- One sheet of the stator core in a 3,000 rpm servo motor; the finished core is 50 mm long.
- Inside it turns a ten-pole magnet rotor, 35 mm over its tape. The running gap is 0.5 mm.
- Outside is an aluminium frame bored 68 mm, which is shrunk on. An M3 set screw at the top must be able to hold the core's angle.
- Winding: twelve coils, one to a tooth, 50 turns each of wire 0.55 mm over the enamel, laid by a needle that needs a 2 mm lane.
- Each end of the core takes a plastic insulator with four 1.8 mm pegs at radius 30.8 mm, at 75, 165, 255 and 345 degrees. At the end where the last sheet's locking bumps stand out, the insulator has a pocket over each, 2.3 mm wide and 0.5 mm deep, at radius 30.8 mm and 15, 105, 195 and 285 degrees.
- The core must handle as one piece before winding.
- 300,000 sheets a year.

Ten poles at 3,000 rpm turn the field at 250 Hz, so the core is built from 0.5 mm M400-50A sheet, 100 to a stack. A progressive die pays at 300,000 sheets a year.

The bore is 36 mm for the 0.5 mm gap. The outside is 68.09 mm, which gives the frame its shrink fit.

Teeth are 5 mm wide and the yoke about 4 mm. Each tooth's flux splits two ways, so the yoke needs only half the tooth's width. The 3.2 mm notch for the set screw still leaves 3 mm there. Slot mouths are 2.2 mm, just enough for the needle.

Four 2 mm holes take the insulator's pegs and also pilot the strip in the die. Four half-sheared bumps, 0.3 mm high, lock each sheet into the next. Holes and bumps all lie behind teeth, where the flux parts to either side.

The part in FreeCAD (millimetres):

```python
"""Stator lamination."""

import math
import FreeCAD as App
import Part
from FreeCAD import Vector

PIN_PRESS = 0.02
SHRINK_FIT = 0.09
SLOTS = 12
TOOTH_START = 75
STATOR_D, STATOR_BORE, YOKE_D = 68, 36, 60
TOOTH_W, SLOT_MOUTH, SHOE_R, SHOE_BACK = 5, 2.2, 18.9, 19.8
SHEET = 0.5
PEG_D = 2
PEG_R = 30.8
INTERLOCK_D = 2
INTERLOCK_H = 0.3
NOTCH_W = 3.2
NOTCH_DEPTH = 1


def polar(r, angle):
    return Vector(r * math.cos(math.radians(angle)), r * math.sin(math.radians(angle)), 0)


def circle_of(r, count, start=0):
    return [polar(r, start + 360 * k / count) for k in range(count)]


def spots(points, d, height, z=0):
    return [Part.makeCylinder(d / 2, height, p + Vector(0, 0, z)) for p in points]


PEGS = circle_of(PEG_R, 4, TOOTH_START)
STATOR_INTERLOCKS = circle_of(PEG_R, 4, TOOTH_START + 360 / SLOTS)
HALF_SLOT = 180 / SLOTS


def beside_tooth(along, off):
    """A point of the slot on +x, given along the tooth below it and off that tooth's middle."""
    a = math.radians(-HALF_SLOT)
    return Vector(along * math.cos(a) - off * math.sin(a), along * math.sin(a) + off * math.cos(a), 0)


def slot_side():
    """The lower flank of the slot on +x, from the tooth's shoe to the yoke."""
    off = TOOTH_W / 2
    return beside_tooth(SHOE_BACK, off), beside_tooth(math.sqrt((YOKE_D / 2) ** 2 - off ** 2), off)


def stator_opening():
    """Bore and slots."""
    shoe, root = slot_side()
    lower = [root, shoe, Vector(SHOE_R, -SLOT_MOUTH / 2, 0), Vector(STATOR_BORE / 2 - 1, -SLOT_MOUTH / 2, 0)]
    upper = [Vector(p.x, -p.y, 0) for p in reversed(lower)]
    sides = Part.makePolygon(lower + upper)
    back = Part.Arc(upper[-1], Vector(YOKE_D / 2, 0, 0), root).toShape()
    slot = Part.Face(Part.Wire(sides.Edges + [back])).extrude(Vector(0, 0, SHEET))
    corners = [e for e in slot.Edges if e.BoundBox.ZLength > SHEET / 2 and e.CenterOfMass.x > root.x - 0.01]
    slot = slot.makeFillet(0.4, corners)

    bore = Part.makeCylinder(STATOR_BORE / 2, SHEET)
    slots = [
        slot.rotated(Vector(0, 0, 0), Vector(0, 0, 1), TOOTH_START + HALF_SLOT + 360 * k / SLOTS)
        for k in range(SLOTS)
    ]
    return bore.multiFuse(slots).removeSplitter()


def stator_outline():
    disc = Part.makeCylinder((STATOR_D + SHRINK_FIT) / 2, SHEET)
    notch = Part.makeBox(NOTCH_W, 2 * NOTCH_DEPTH, SHEET, Vector(-NOTCH_W / 2, STATOR_D / 2 - NOTCH_DEPTH, 0))
    notch = notch.makeFillet(0.3, [e for e in notch.Edges if e.BoundBox.ZLength > SHEET / 2])
    return disc.cut(notch)


lamination = stator_outline().cut(stator_opening())
for peg in spots(PEGS, PEG_D, SHEET):
    lamination = lamination.cut(peg)
lamination = lamination.multiFuse(spots(STATOR_INTERLOCKS, INTERLOCK_D, INTERLOCK_H, SHEET))
for dimple in spots(STATOR_INTERLOCKS, INTERLOCK_D - PIN_PRESS, INTERLOCK_H):
    lamination = lamination.cut(dimple)

result = lamination.removeSplitter()
Part.show(result)
```
